Gears, crank and boom of a toy excavator are assembled into this open right half of their housing before it is closed; 200,000 are needed a year, for sandy play. From the boom's pivot, with x rearwards, y up and z right of the joint, the boom has a 26 mm drum to z 8 and a 7 mm trunnion to z 11.8 that carries up to 170 N, while a crank wheel 24.7 mm across turns between z 4 and 8 at (23.5, -16) on its own 8 mm journal, which ends at z 14.6 and takes up to 200 N in rare overloads. Steel shafts of 2 mm end at z 6 at (48.9, -20.5) and (55.3, -12.3), where the gears begin at z -2.6 and -6, and at z 12 at (37.9, -14.5), where a pinion ends at z 8.05; a 2.5 mm cylinder pin sits at (-31, -21) with its eye from z 10.4, and deck posts at x -14 and 54, z 12.9, end at y -24 for 2.3 mm screws. The left half's 4.7 mm screw posts at (-21.5, -24.5), (0, -26.6) and (61.8, -26.8) reach z 0.8. The boom stands in a bay of the body with walls at z 16 and x 14.5, which this half floors on its side, on the deck at y -31.

Because this half is filled first, its shafts must stand up by themselves. Two bosses rise past the joint to z -2.45 and -5.85, which gives those shafts more than 8 mm of support and stops 0.15 mm short of the gears. Each seat is 2.05 mm for its last 3 mm and opens slightly towards its mouth.

ABS is moulded with the parting on the joint, so the seats draw out along z. The main wall is 1.5 mm, outside a depth of 8.2 mm. The boom's trunnion, the crank's journal and the longest shaft need more, and each gets its own closed boss outside.

The crank's bore is 8.12 mm at its mouth. Over about 5.6 mm, 200 N gives a mean of 4.5 MPa. The crank overhangs, though, so the mouth's edge carries several times that; it needs an overload test. The boom's trunnion bears on only 2.8 mm, where 170 N gives a mean of 8.7 MPa; the same test must load it too.

Three counterbored towers take the closing screws, and two slotted feet hold the housing to the deck.

The model, in build123d:

```python
"""Gearbox right.

The half is built with z to the right of the joint and then mirrored: in the result z counts to the left, and the housing lies at negative z.
"""

import math
from build123d import *

WALL = 1.5
DRAFT = 1
CORE_DRAFT = 0.6
LEAST_DRAFT = 0.5
PILOT, CLEARANCE, COUNTERBORE = 1.85, 2.6, 4.9
POST, TOWER, SPIGOT_STEP = 4.7, 7.4, 0.8
HEAD_SEAT = SPIGOT_STEP + 1.3
LEAD_IN, SHUT_DRAFT = 0.4, 3
KNURLED_SEAT = 2.46
MODULE = 0.5
PINION_TEETH, WHEEL_TEETH, CLUTCH_TEETH, CRANK_TEETH = 10, 32, 40, 48
GEAR_LENGTH = 6.5
GEAR_STEP = 3.4
SHAFT_SEAT = 2.05
CENTRES = MODULE * (PINION_TEETH + WHEEL_TEETH) / 2
MOTOR_D = 20.1
MOTOR_FLATS = 15.1
MOTOR_NOSE = 6.15
LIFT_BASE = (-31, -21)
DRUM, TRUNNION, TRUNNION_END = 13, 7, 11.8  # the foot is a drum that fills the gearbox's mouth
LIFT_FACE = 10.3
CRANK_AT = (23.5, -16)
PIN_PLAY = 0.12
BOX_IN, BOX_WIDE, BOX_X, BOX_Y = 8.2, 17.4, (17.4, 66), (-31, -1.5)
BOX_SCREWS = [(-21.5, -24.5), (0, -26.6), (61.8, -26.8)]
HUMP, MOUTH = DRUM + 0.25 + WALL, (48, 196)  # the wall round the boom's drum, and the angles between which it is open
BOX_FLOOR = (-34.6, 14.3, 15.8)  # front, rear and half width of the flanges that floor the boom's bay
BOX_FEET, BOX_FOOT_Y = [(22, 1), (-14, -1), (54, -1)], -24  # x, side
ARM_GEAR_ZS = [15.9 - k * GEAR_STEP for k in range(3)]
CLUTCH_SPRING = (5.8, 0.55, 6.5, 10.7)  # outside, wire, fitted, free
CLUTCH_NECK = (4, 1.1)
CRANK_JOURNAL = 8
CRANK_END = -14.6


def polar(r, angle, about=(0, 0)):
    return about[0] + r * math.cos(math.radians(angle)), about[1] + r * math.sin(math.radians(angle))


def bearing(a, b):
    return math.degrees(math.atan2(b[1] - a[1], b[0] - a[0]))


def plus(a, b):
    return a[0] + b[0], a[1] + b[1]


CLUTCH_AT = polar(MODULE * (PINION_TEETH + CRANK_TEETH) / 2, 6, CRANK_AT)
FIRST_AT = polar(MODULE * (PINION_TEETH + CLUTCH_TEETH) / 2, -29, CLUTCH_AT)
SECOND_AT, ARM_MOTOR_AT = polar(CENTRES, 52, FIRST_AT), polar(CENTRES, 187, FIRST_AT)


def course(corners, closed=True):
    """Straight lines through corners (x, y) or (x, y, radius)."""
    points, edges, ends = [Vector(*c[:2]) for c in corners], [], []
    for k, (corner, p) in enumerate(zip(corners, points)):
        if len(corner) > 2 and corner[2]:
            u, v = (points[k - 1] - p).normalized(), (points[(k + 1) % len(points)] - p).normalized()
            half = math.radians(u.get_angle(v)) / 2
            run, rise = corner[2] / math.tan(half), corner[2] / math.sin(half) - corner[2]
            ends.append((p + u * run, p + (u + v).normalized() * rise, p + v * run))
        else:
            ends.append((p,))
    for k, end in enumerate(ends):
        if len(end) > 1:
            edges.append(Edge.make_three_point_arc(*end))
        if closed or k + 1 < len(ends):
            edges.append(Edge.make_line(end[-1], ends[(k + 1) % len(ends)][0]))
    return Wire(edges)


def polygon(corners):
    return Face(course(corners))


def rect(x0, x1, y0, y1, r=0):
    return polygon([(x0, y0, r), (x1, y0, r), (x1, y1, r), (x0, y1, r)])


def patch(at, length, width, r=0):
    return rect(at[0] - length / 2, at[0] + length / 2, at[1] - width / 2, at[1] + width / 2, r)


def disc(d, at=(0, 0)):
    return Face(Wire.make_circle(d / 2, Plane((*at[:2], 0))))


def wrap(circles, grow=0):
    """The outline that a belt takes round circles (x, y, r), grown all round."""
    circles = [(x, y, r + grow) for x, y, r in circles]
    normals = [bearing(a, b) - math.degrees(math.acos((a[2] - b[2]) / math.dist(a[:2], b[:2]))) for a, b in zip(circles, circles[1:] + circles[:1])]
    edges = []
    for k, c in enumerate(circles):
        start, end, following = normals[k - 1], normals[k], circles[(k + 1) % len(circles)]
        sweep = (end - start) % 360 - 360 * (c[2] < 0)
        if c[2]:
            edges.append(Edge.make_three_point_arc(*(polar(c[2], start + sweep * part, c) for part in (0, 0.5, 1))))
        edges.append(Edge.make_line(polar(c[2], end, c), polar(following[2], end, following)))
    return Face(Wire(edges))


def slot(a, b, width, end_width=None):
    return wrap([(*a, width / 2), (*b, (end_width or width) / 2)])


def sector(r0, r1, a0, a1, about=(0, 0)):
    outer, inner = ([polar(r, a, about) for a in (a0, (a0 + a1) / 2, a1)] for r in (r1, r0))
    return Face(Wire([Edge.make_three_point_arc(*outer), Edge.make_line(outer[2], inner[2]), Edge.make_three_point_arc(*inner[::-1]), Edge.make_line(inner[0], outer[0])]))


def flatted(d, flats, at=(0, 0), angle=0):
    """A circle with two flats, which run along angle."""
    return (Pos(*at) * Rot(0, 0, angle) * (disc(d) & patch((0, 0), 2 * d, flats))).face()


def prism(sketch, z0, z1, draft=0, on=Plane.XY):
    """The sketch, laid at z0 and extruded to z1; it narrows toward z1 by the draft."""
    solid = Solid.extrude(Pos(0, 0, z0) * sketch.face(), (0, 0, z1 - z0))
    if draft:
        sides = [face for face in solid.faces() if abs(face.normal_at().Z) < 0.5]
        solid = solid.draft(sides, Plane((0, 0, z0), z_dir=(0, 0, z1 - z0)), draft)
    return on.location * solid


def pad(sketches, z0, z1, draft=0, on=Plane.XY, mode=Mode.ADD):
    add([prism(sketch, z0, z1, draft, on) for sketch in (sketches if isinstance(sketches, list) else [sketches])], mode=mode)


def pocket(sketches, z0, z1, draft=0, on=Plane.XY):
    pad(sketches, z0, z1, draft, on, Mode.SUBTRACT)


def pilot_holes(places, mouth, floor):
    pocket([disc(PILOT, at) for at in places], mouth, floor, LEAST_DRAFT)


def bore(d, at, mouth, floor, draft=0, grip=0):
    """A hole with a lead-in; with a grip, it is straight only so far from its floor."""
    if grip:
        press_seat(d, mouth, floor, grip, at)
    else:
        pocket(disc(d, at), mouth, floor, draft)
    pocket(disc(d + 2 * LEAD_IN, at), mouth, mouth + math.copysign(LEAD_IN + 0.1, floor - mouth), 45)


def press_seat(d, mouth, floor, grip, at=(0, 0)):
    """A hole that is straight where it grips, and opens toward its mouth."""
    waist = floor + math.copysign(grip, mouth - floor)
    pocket(disc(d, at), floor, waist)
    pocket(disc(d + 0.04, at), waist, mouth, -LEAST_DRAFT)


def screw_posts(places, tip, root, depth):
    """Posts with pilot holes, from their tips to the wall that carries them."""
    way = math.copysign(1, root - tip)
    pad([disc(POST, at) for at in places], tip, root + 0.2 * way, -CORE_DRAFT)
    pilot_holes(places, tip, tip + depth * way)


def screw_towers(places, tip, root, outside):
    """Counterbored towers whose tips take the posts of the other half."""
    way = math.copysign(1, root - tip)
    pad([disc(TOWER, at) for at in places], tip, root + 0.2 * way, -CORE_DRAFT)
    pocket([disc(COUNTERBORE, at) for at in places], tip + HEAD_SEAT * way, outside + way, -CORE_DRAFT)
    pocket([disc(POST + 0.2, at) for at in places], tip, tip + SPIGOT_STEP * way)
    pocket([disc(CLEARANCE, at) for at in places], tip, tip + HEAD_SEAT * way)


ACROSS = Plane.XZ  # sketches in (x, z); their depth runs down, toward -y


def gearbox_outline():
    (_, rear), (bottom, top) = BOX_X, BOX_Y
    return [(*LIFT_BASE, 4.5), (-27, bottom + 2, 2), (rear - 2.5, bottom + 2.5, 2.5), (rear - 2.5, top - 2.5, 2.5), (-9.5, top - 3.5, 3.5), (-18, -12.5, -4)]


def gearbox_form(left, inset=0):
    with BuildPart() as form:
        pad([wrap(gearbox_outline(), -inset), disc(2 * (HUMP - inset))], 0, BOX_IN + WALL - inset, CORE_DRAFT)
        if left:
            pad(rect(BOX_X[0] + inset, BOX_X[1] - inset, BOX_Y[0] + inset, BOX_Y[1] - inset, 2.5 - inset), 0, BOX_WIDE + 1.6 - inset * 1.6 / WALL, CORE_DRAFT)
    return form.part.solid()


MOTOR_FACE = BOX_WIDE + 1.6
ARM_SHAFT_Z, CLUTCH_SHAFT_Z = (-6, 18), (-12, 18)


def gearbox_half(left):
    outside, shafts = BOX_IN + WALL, (FIRST_AT, SECOND_AT, CLUTCH_AT)
    with BuildPart() as half:
        add(gearbox_form(left))
        pad(rect(*BOX_FLOOR[:2], BOX_Y[0], BOX_Y[0] + WALL), 0, BOX_FLOOR[2], LEAST_DRAFT)
        add(gearbox_form(left, WALL), mode=Mode.SUBTRACT)
        pocket(sector(DRUM - 1, HUMP + 1, *MOUTH), 0, BOX_IN, SHUT_DRAFT)
        pad(disc(TRUNNION + 3.2), outside, TRUNNION_END + WALL, DRAFT)
        bore(TRUNNION + PIN_PLAY, (0, 0), BOX_IN, TRUNNION_END + 0.3, LEAST_DRAFT)
        pad(disc(6.4, LIFT_BASE), 4.2, BOX_IN + 0.2, -CORE_DRAFT)
        pad(disc(7, LIFT_BASE), outside, LIFT_FACE)
        press_seat(KNURLED_SEAT, LIFT_FACE, 4.2, 4, LIFT_BASE)
        for x, side in BOX_FEET:
            if (side > 0) == left:
                root = MOTOR_FACE if left else outside
                channel = [(-4.2, 0), (4.2, 0), (4.2, 5), (3, 5), (3, 1.8), (-3, 1.8), (-3, 5), (-4.2, 5)]
                pad(polygon([plus((x, BOX_FOOT_Y), at) for at in channel]), root - 0.3, root + 6, LEAST_DRAFT)
                pocket(slot((x, root + 3.2), (x, root + 8), CLEARANCE), -BOX_FOOT_Y + 1, -BOX_FOOT_Y - 3, on=ACROSS)
                if x < BOX_FLOOR[1]:
                    pocket(slot((x, root + 3.2), (x, root + 8), POST + 0.6, POST + 0.8), -BOX_Y[0] + 1, -BOX_Y[0] - WALL - 0.1, on=ACROSS)
        corner = rect(BOX_SCREWS[2][0] - 1.9, BOX_X[1] - 1, BOX_Y[0] + 1, BOX_SCREWS[2][1] + 1.9, 1)
        pad(corner, 0, (BOX_WIDE if left else BOX_IN) + 0.2, -LEAST_DRAFT)
        if left:
            pad(rect(BOX_SCREWS[1][0] - 2.1, BOX_SCREWS[1][0] + 2.1, BOX_Y[0] + 1, BOX_SCREWS[1][1]), 0, BOX_IN + 0.2, -LEAST_DRAFT)
            screw_posts(BOX_SCREWS[:2], -SPIGOT_STEP, BOX_IN, 7.4)
            screw_posts(BOX_SCREWS[2:], -SPIGOT_STEP, BOX_WIDE, 7.4)
            pocket(disc(2.8, BOX_SCREWS[2]), MOTOR_FACE, 8.2, CORE_DRAFT)
            # Socket of the motor
            pad(flatted(MOTOR_D + 3, MOTOR_FLATS + 2.7, ARM_MOTOR_AT), BOX_WIDE, MOTOR_FACE + 9, CORE_DRAFT)
            pocket(flatted(MOTOR_D + 0.05, MOTOR_FLATS + 0.05, ARM_MOTOR_AT), MOTOR_FACE, MOTOR_FACE + 9, -CORE_DRAFT)
            bore(MOTOR_NOSE + 0.1, ARM_MOTOR_AT, MOTOR_FACE, BOX_WIDE)
            # Seats of the shafts
            for at, end, d in zip(shafts, (ARM_GEAR_ZS[0] + 0.15, ARM_GEAR_ZS[1] + 0.15, CLUTCH_END + 0.15), (4.6, 3.9, 5.6)):
                pad(disc(d, at), end, BOX_WIDE + 0.2, -LEAST_DRAFT)
                bore(SHAFT_SEAT, at, end, ARM_SHAFT_Z[1] + 0.05)
        else:
            screw_towers(BOX_SCREWS, 0, BOX_IN, outside)
            # Seats of the shafts, which stand in this half while it is filled, and the crank's bearing
            for at, z in zip(shafts, ARM_GEAR_ZS[:0:-1]):
                pad(disc(4.3, at), GEAR_LENGTH + 0.15 - z, BOX_IN + 0.2, -LEAST_DRAFT)
                bore(SHAFT_SEAT, at, GEAR_LENGTH + 0.15 - z, 0.1 - ARM_SHAFT_Z[0], grip=3)
            pad(disc(5, CLUTCH_AT), outside, WALL - CLUTCH_SHAFT_Z[0], DRAFT)
            bore(SHAFT_SEAT, CLUTCH_AT, BOX_IN, 0.1 - CLUTCH_SHAFT_Z[0], grip=3)
            pad(disc(CRANK_JOURNAL + 3.2, CRANK_AT), outside, WALL + 0.4 - CRANK_END, DRAFT)
            bore(CRANK_JOURNAL + PIN_PLAY, CRANK_AT, BOX_IN, 0.6 - CRANK_END, LEAST_DRAFT)
    return half.part


CLUTCH_WHEEL_Z = ARM_GEAR_ZS[2] - GEAR_STEP
CLUTCH_WASHER_Z = CLUTCH_WHEEL_Z + CLUTCH_SPRING[2]
CLUTCH_END = CLUTCH_WASHER_Z + CLUTCH_NECK[1]

result = mirror(gearbox_half(False), Plane.XY)
```
